This lid closes the battery bay in the belly of a children's radio-controlled vehicle. Toy rules say that it opens only with a tool and that its screws stay with it; a 30 N pull should open no edge by more than 3 mm.

Measured in mm from the floor under the front axle, x rearward, z up: the belly is at z 3.9, and the bay's opening runs from x 36.5 to 86 and y −16.1 to 16.1. Three AAA cells lie lengthwise on a 10.6 pitch, the middle one at y 0, with their undersides at z 5.45. M2 nuts are fixed in the chassis at (30.5, 0) and (80.5, ±21), undersides at z 11.6. Round the opening the belly is recessed up to z 5.3, to the lid's outline with 0.15 mm of play; under each nut a 7.3 mm hole goes on up to z 7.5 for the lid's boss, and a 4.3 mm one to z 10.2 for the screw's clip.

The screws are M2 × 8, with a head 4 across and 1.6 high, a neck of 1.5 for 5 mm under the head, and a 4 mm retaining clip for that neck. Nothing may stand below the belly.

A flat plate of 1.4 mm ABS fills the recess flush with the belly and leaves 0.15 mm under the cells. It laps over the opening's edge by 0.6 mm in front and at the sides, and by 0.4 mm behind. It is injection moulded, parted at the inner face.

The nuts lie outside the bay, so three rounded lobes reach out to them, one in front and one at each rear corner. That spreads the hold round the edge; the 30 N pull is still to be tested.

Each lobe carries a 7 mm boss with a well 2.2 mm deep, which sinks the 1.6 mm screw head. The hole above it is 2.2 mm: the M2 thread passes, the 4 mm clip on the far side doesn't, so the screw stays in the lid. From the head's seat at z 6.1 the screw reaches z 14.1, right through the nut.

Two ribs, 36 mm long and 2 mm high, stand in the gaps between the cells and stiffen the plate.

The model, in build123d:

```python
"""Battery lid."""

import math
from build123d import *

DRAFT = 0.6
NO_DRAFT_TO = 3.01  # walls up to this height stand square
RIM = 1.3
SCREW_WELL = 4.8
WELL_TUBE = 7
LEFT, RIGHT = SIDES = -1, 1
BAND = 1
LUG_H = 1.8
DRUM_R = 13.7
AXLE_Z = DRUM_R + BAND + LUG_H
NOSE_R = 12.6
BELLY_Z = AXLE_Z - NOSE_R
CELL_PITCH = 10.6
BAY_X = (36.5, 86)
BAY_MID = sum(BAY_X) / 2
LID_T, LID_Y, LID_SCREWS, LID_SEAT_Z = 1.4, 16.7, [(30.5, 0), *[(80.5, s * 21) for s in SIDES]], 6.1
LID_HOLE = 2.2


def outline(points):
    """A closed outline; a third number rounds that corner."""
    corners = []
    for before, point, after in zip(points[-1:] + points[:-1], points, points[1:] + points[:1]):
        at = Vector(point[:2])
        back, on = (Vector(before[:2]) - at).normalized(), (Vector(after[:2]) - at).normalized()
        if len(point) > 2 and point[2]:
            half = math.radians(back.get_angle(on)) / 2
            reach, rise = point[2] / math.tan(half), point[2] / math.sin(half) - point[2]
            corners.append([at + back * reach, at + (back + on).normalized() * rise, at + on * reach])
        else:
            corners.append([at])
    return closed(corners)


def closed(corners):
    """A face through points and three-point arcs, joined by lines."""
    edges = []
    for corner, following in zip(corners, corners[1:] + corners[:1]):
        if len(corner) == 3:
            edges.append(Edge.make_three_point_arc(*corner))
        if (corner[-1] - following[0]).length > 1e-6:
            edges.append(Edge.make_line(corner[-1], following[0]))
    face = Face(Wire(edges))
    return Sketch([face if face.normal_at().Z > 0 else -face])


def rect(x0, x1, y0, y1, r=0):
    return outline([(x0, y0, r), (x1, y0, r), (x1, y1, r), (x0, y1, r)])


def pad(at, w, h, r=0):
    return rect(at[0] - w / 2, at[0] + w / 2, at[1] - h / 2, at[1] + h / 2, r)


def polar(r, angle, at=(0, 0)):
    x, y, *_ = at
    return Vector(x + r * math.cos(math.radians(angle)), y + r * math.sin(math.radians(angle)))


def disc(at, d):
    return Sketch([Face(Wire.make_circle(d / 2, Plane(polar(0, 0, at))))])


def wraps(wheels):
    """For wheels in anticlockwise order: the angles at which a belt comes onto each and leaves it."""
    leaves = [math.degrees(math.atan2(b[1] - a[1], b[0] - a[0]) - math.acos((a[2] - b[2]) / math.dist(a[:2], b[:2]))) for a, b in zip(wheels, wheels[1:] + wheels[:1])]
    return [(on, on + (off - on) % 360) for on, off in zip(leaves[-1:] + leaves[:-1], leaves)]


def loop(wheels, grow=0):
    return closed([[polar(w[2] + grow, a, w) for a in (on, (on + off) / 2, off)] for w, (on, off) in zip(wheels, wraps(wheels))])


def prism(sketch, z0, z1, draft=None):
    """The sketch, full size at z0, leaning in toward z1 by the draft."""
    draft = (DRAFT if abs(z1 - z0) > NO_DRAFT_TO else 0) if draft is None else draft
    solids = []
    for face in sketch.faces():
        solid = Solid.extrude(face.moved(Location((0, 0, z0))), (0, 0, z1 - z0))
        if draft:
            sides = [f for f in solid.faces() if abs(f.normal_at().Z) < 0.5]
            solid = solid.draft(sides, Plane((0, 0, z0), z_dir=(0, 0, z1 - z0)), draft)
        solids.append(solid)
    return Part(solids)


def boss(sketch, z0, z1, draft=None):
    add(prism(sketch, z0, z1, draft))


def pocket(sketch, z0, z1, draft=None):
    add(prism(sketch, z0, z1, draft), mode=Mode.SUBTRACT)


def toward_bay(at):
    """The point inside the battery bay from which a lobe reaches out to a lid screw."""
    return min(max(at[0], BAY_X[0] + 4), BAY_X[1] - 4), min(max(at[1], 4 - LID_Y), LID_Y - 4)


def lid_outline(play):
    edge = rect(BAY_X[0] - 0.6 - play, BAY_X[1] + 0.4 + play, -LID_Y - play, LID_Y + play, 0.5)
    for at in LID_SCREWS:
        edge += loop([(*at, WELL_TUBE / 2 + play), (*toward_bay(at), WELL_TUBE / 2 + play)])
    return edge


with BuildPart() as lid:
    boss(lid_outline(0), BELLY_Z, BELLY_Z + LID_T)
    for at in LID_SCREWS:
        boss(disc(at, WELL_TUBE), BELLY_Z + LID_T, LID_SEAT_Z + LID_T)
        pocket(disc(at, SCREW_WELL), BELLY_Z, LID_SEAT_Z)
        pocket(disc(at, LID_HOLE), LID_SEAT_Z, LID_SEAT_Z + LID_T)
    for s in SIDES:
        boss(pad((BAY_MID, s * CELL_PITCH / 2), 36, RIM), BELLY_Z + LID_T, BELLY_Z + LID_T + 2)

result = lid.part
```
